- Covers the left hinge arm of a prosthetic knee. It also shows the knee's centre, which the prosthetist needs for alignment. Datum: knee axis at the leg's middle; x forward, y left, z up.
- Arm: outer face at y 26. M2.5 threads at x 18, z 5.8 and at x 25.3, z -11. A 3 mm hole at x 19, z -35.
- A steel bar ends flush in the arm at x 24, z 1, about 10 mm tall. It is glued, but must be shut in as well.
- Sensor box round the axis, out to y 33.3.
- Lamp window: x 5 to 9, y 29.5 to 33.8, from z 11.4 to the top at about z 15.
- A knee pad meets the cover in front, along a seam from x 11 at the top to x 29 at z -41. It hides whatever runs under it.
- Under the pad, the battery case carries the seam on to x 28, z -52. Below, the shin shell's edge runs back from there, by x 22, z -51, to x 6, z -57.
- Screws out of sight.
- 400 a year; no money for tools.

Without tools, and with a curved outside, a peg and a tongue in one piece, sintered PA12 is the natural choice. It is painted matte.

The sides are 1.3 mm thick, which keeps the cover slim over the sensor box. A tongue 2.4 mm thick runs forward under the knee pad, flat on the arm. It carries both M2.5 screws, so the pad hides them, and it lies over part of the steel bar's end, which shuts the bar in. A rib joins it to the skin. Lower down, a 2.8 mm peg, 4 mm long, finds the hole in the arm and locates the cover without a third screw.

A ring with a cross, in lines 0.5 mm wide, is sunk into the outside on the knee axis. The lamp's window goes into a slot of 4.6 by 4.9 mm in the top edge, which gives it 0.3 mm of play all round. Sintering can take 0.3 mm off the slot's width, and paint another 0.1 mm. That still leaves 0.1 mm all round, where a slot with 0.05 mm of play would end 0.3 mm too narrow for the window. The sensor box ends 0.25 mm under the window, too close for a floor in the slot, so the window is held with its foot at z 11.4 until its glue sets.

The part in build123d (millimetres):

```python
"""Left arm cover. The knee axis is at z = 234 here."""

import functools
import math
from bisect import bisect
from itertools import accumulate
from build123d import *

KNEE_Z = 234
CLEAR = {2: 2.4, 2.5: 2.9, 3: 3.4, 5: 5.5, 8: 8.4}
WALL_OUT = 26
ARM_SCREWS, ARM_PEG = [(18, 239.8), (25.3, 223)], (19, 199)
PEG_D = 3
PEG_L = 4
SEAM = 0.3
SKIN = 2.2
ARM_SKIN = 1.3
WIDEST_X, TAIL_X, FAR = -8, -45, 90
ARM_ROWS = [(170, 64, 36.6, 35, 1.63, 2.48), (219, 64, 36.7, 35, 1.63, 2.48), (224, 64, 37.6, 36, 1.63, 2.48), (252, 62, 37.4, 36, 1.63, 2.48)]
CROWN_ROWS = [(224, 67.6, 57, 56, 1.6, 2.45), (237, 60.7, 45.5, 44.5, 1.7, 2.45), (251, 48, 32, 31, 1.85, 2.45)]  # the bevel round the top
SHELL_TOP = [(70, 163.6), (58.7, 168), (46, 173.6), (39.7, 176.8), (33.6, 179.8), (28.4, 181.7), (22.3, 182.7), (15.4, 181.7), (11, 179.8), (6.4, 177.2)]
PAD_SEAM = [(9.8, 252), (14.9, 238.5), (18.4, 229.9), (21.4, 222.2), (24.4, 214.4), (27.2, 206.9), (28.7, 200.3), (29.2, 193.2), (29, 186.8), (27.8, 176)]
TOP_Z, TOP_SLOPE = 249, 0.066  # over the knee axis, and its fall toward the front
OPENING_HALF = 23
ARM_BACK_Y, ARM_FACE_Y, TONGUE_T = 26, 38.5, 2.4
ARM_BACK = [(8, 252), (-3.5, 249.3), (-8.6, 246.7), (-12.9, 240.8), (-13.9, 234.8), (-12.1, 228.9), (-8.3, 221.9), (-3.4, 212.3), (0.4, 202.7), (2.1, 193.6), (0.2, 184.8), (-5, 174)]
ARM_FACE = [(9, 251), (-0.5, 248.2), (-4.7, 245.6), (-9.3, 241.2), (-11.4, 235), (-10.6, 229.8), (-6.7, 222.6), (-1.6, 214.8), (4.2, 205.8), (9.6, 194), (10.2, 183), (5.5, 172)]
ARM_HEEL = (-2, 186.9)
MARK_R, MARK_W, MARK_L, MARK_Y, MARK_TURN = 3.7, 0.5, 9.4, 36.55, 5.4  # knee-centre mark for bench alignment
LAMP_X, LAMP_W, LAMP_PROFILE = 7, 4, [(29.5, 245.4), (33.8, 245.4), (33.8, 246.6), (31.4, 249), (29.5, 249)]
LAMP_PLAY = 0.3  # all round the window; sintering and paint can take 0.2 of it
BELOW = (Align.CENTER, Align.CENTER, Align.MAX)
ABOVE = (Align.CENTER, Align.CENTER, Align.MIN)


def facing(at, way):
    """A place at a point whose z looks along way: a hole is sunk, and a screw driven, against it."""
    return Plane(origin=at, z_dir=way).location


def on_flank(spots, y):
    """Places on both flanks, at +-y, looking outward."""
    return [facing((x, s * y, z), (0, s, 0)) for x, z in spots for s in (1, -1)]


def polar(r, angle):
    return r * math.cos(math.radians(angle)), r * math.sin(math.radians(angle))


def shifted(points, by):
    """A run of points moved square to itself, to the left of its direction."""
    out = []
    for k, (x, y) in enumerate(points):
        before, after = Vector(x, y) - Vector(points[max(k - 1, 0)]), Vector(points[min(k + 1, len(points) - 1)]) - Vector(x, y)
        way = (before * after.length**2 + after * before.length**2 if before.length and after.length else before + after).normalized()
        out.append((x - by * way.Y, y + by * way.X))
    return out


def profile(y, *runs, even=False):
    """A closed side outline at y: each list of (x, z) is a spline, each single point a corner, and lines join them."""
    runs = [[Vector(x, y, z) for x, z in (run if isinstance(run, list) else [run])] for run in runs]
    edges = []
    for run, following in zip(runs, runs[1:] + runs[:1]):
        if len(run) > 1:
            edges.append(Edge.make_spline(run, parameters=list(range(len(run))) if even else None))
        edges.append(Edge.make_line(run[-1], following[0]))
    return Wire(edges)


def prism(*runs, y=(-FAR, FAR)):
    """A side outline drawn across the product."""
    return Solid.extrude(Face(profile(y[0], *runs)), (0, y[1] - y[0], 0))


def box(x, y, z):
    """A box between pairs of coordinates."""
    return Solid.make_box(abs(x[1] - x[0]), abs(y[1] - y[0]), abs(z[1] - z[0]), Plane((min(x), min(y), min(z))))


def row_at(rows, at):
    """A table's row between two of its own."""
    k = min(max(bisect([r[0] for r in rows], at), 1), len(rows) - 1)
    share = (at - rows[k - 1][0]) / (rows[k][0] - rows[k - 1][0])
    return [a + (b - a) * share for a, b in zip(rows[k - 1], rows[k])]


def plan(row, inset=0.0, steps=14):
    """Evenly spaced points of a plan section, from the left rear round the nose to the right rear."""
    _, front, half, tail, full, blunt = row
    turns = [math.pi / 2 * k / 200 for k in range(201)]
    fine = [(WIDEST_X + (front - WIDEST_X) * abs(math.cos(t)) ** (2 / full), half * math.sin(t) ** (2 / blunt)) for t in turns]
    fine += [(WIDEST_X - k, half - (half - tail) * (k / (WIDEST_X - TAIL_X)) ** 2) for k in range(1, 46)]
    run = [(s, *p) for s, p in zip([0, *accumulate(math.dist(a, b) for a, b in zip(fine, fine[1:]))], fine)]
    left = [tuple(row_at(run, run[-1][0] * k / steps)[1:]) for k in range(steps + 1)]
    return shifted(left[:0:-1] + [(x, -y) for x, y in left], -inset)


def hoop(points):
    curve = Edge.make_spline([Vector(p) for p in points], parameters=list(range(len(points))))
    return Wire([curve, Edge.make_line(points[-1], points[0])])


def body(rows, inset=0.0, ruled=False):
    """A smooth solid through plan sections."""
    return Solid.make_loft([hoop([(x, y, row[0]) for x, y in plan(row, inset)]) for row in rows], ruled)


def under_top(inset=0.0):
    """All that lies under the sloping top face."""
    return prism((-FAR, 0), (FAR, 0), (FAR, TOP_Z - inset - TOP_SLOPE * FAR), (-FAR, TOP_Z - inset + TOP_SLOPE * FAR))


def crown(inset=0.0):
    """All that lies inside the bevel round the top."""
    return body([(160, *CROWN_ROWS[0][1:]), *CROWN_ROWS], inset * math.sqrt(2), ruled=True)


def arm_outline(inset=0.0):
    """The arm cover's curved, leaning rear edge."""
    rows = [(OPENING_HALF - inset, ARM_BACK), (ARM_BACK_Y, ARM_BACK), (ARM_FACE_Y, ARM_FACE)]
    return Solid.make_loft([profile(y, shifted(edge, inset), (FAR, 165), (FAR, 260), even=True) for y, edge in rows], True)


@functools.cache
def arm_cover():
    top = shifted(SHELL_TOP, -SEAM)
    seam_x = lambda z: row_at([(b, a) for a, b in PAD_SEAM[::-1]], z)[1]
    high, low = ARM_SCREWS[0][1] + 3.2, ARM_SCREWS[1][1] - 3.2
    with BuildPart() as room:
        add(body(ARM_ROWS, ARM_SKIN, ruled=True))
        add(arm_outline(ARM_SKIN), mode=Mode.INTERSECT)
        add(crown(ARM_SKIN), mode=Mode.INTERSECT)
        add(under_top(SKIN), mode=Mode.INTERSECT)
        add(prism((seam_x(high) - 2, high), (seam_x(low) - 2, low), (FAR, low), (FAR, high), y=(WALL_OUT, FAR)), mode=Mode.SUBTRACT)  # rib that carries the tongue
        with Locations(on_flank([ARM_PEG], WALL_OUT)[0]):
            Cylinder(2.5, 15, align=ABOVE, mode=Mode.SUBTRACT)
    with BuildPart() as cover:
        add(body(ARM_ROWS, ruled=True))
        add(arm_outline(), mode=Mode.INTERSECT)
        add(crown(), mode=Mode.INTERSECT)
        add(under_top(), mode=Mode.INTERSECT)
        add(prism(top, ARM_HEEL, (-FAR, ARM_HEEL[1]), (-FAR, 260), (FAR, 260)), mode=Mode.INTERSECT)
        add(prism(PAD_SEAM, (PAD_SEAM[-1][0], 160), (FAR, 160), (FAR, 255)), mode=Mode.SUBTRACT)
        add(room.part, mode=Mode.SUBTRACT)
        add(box((3.5, FAR), (0, WALL_OUT + SEAM), (160, 190)), mode=Mode.SUBTRACT)
        add(prism((seam_x(high) - 1.5, high), (seam_x(low) - 1.5, low), (ARM_SCREWS[1][0] + 3.2, low), (ARM_SCREWS[1][0] + 3.2, low + 5), (ARM_SCREWS[0][0] + 3.2, high),
                  y=(WALL_OUT, WALL_OUT + TONGUE_T)))  # tongue under the pad
        with Locations(*on_flank(ARM_SCREWS, WALL_OUT)[::2]):
            Cylinder(CLEAR[2.5] / 2, 2 * TONGUE_T + 0.2, mode=Mode.SUBTRACT)
        with Locations(on_flank([ARM_PEG], WALL_OUT)[0]):
            Cylinder(PEG_D / 2 - 0.1, PEG_L, align=BELOW)
        with BuildSketch(Plane(origin=(0, MARK_Y, KNEE_Z), x_dir=(*polar(1, -MARK_TURN), 0), z_dir=(*polar(1, 90 - MARK_TURN), 0))):
            Circle(MARK_R + MARK_W / 2)
            Circle(MARK_R - MARK_W / 2, mode=Mode.SUBTRACT)
            Rectangle(MARK_L, MARK_W)
            Rectangle(MARK_W, MARK_L)
        extrude(amount=2, mode=Mode.SUBTRACT)
    return cover.part


(y0, z0), (y1, _) = LAMP_PROFILE[:2]
with BuildPart() as cover:
    add(arm_cover())
    add(box((LAMP_X - LAMP_W / 2 - LAMP_PLAY, LAMP_X + LAMP_W / 2 + LAMP_PLAY), (y0 - LAMP_PLAY, y1 + LAMP_PLAY), (z0 - 1, TOP_Z + 1)), mode=Mode.SUBTRACT)

result = cover.part
```
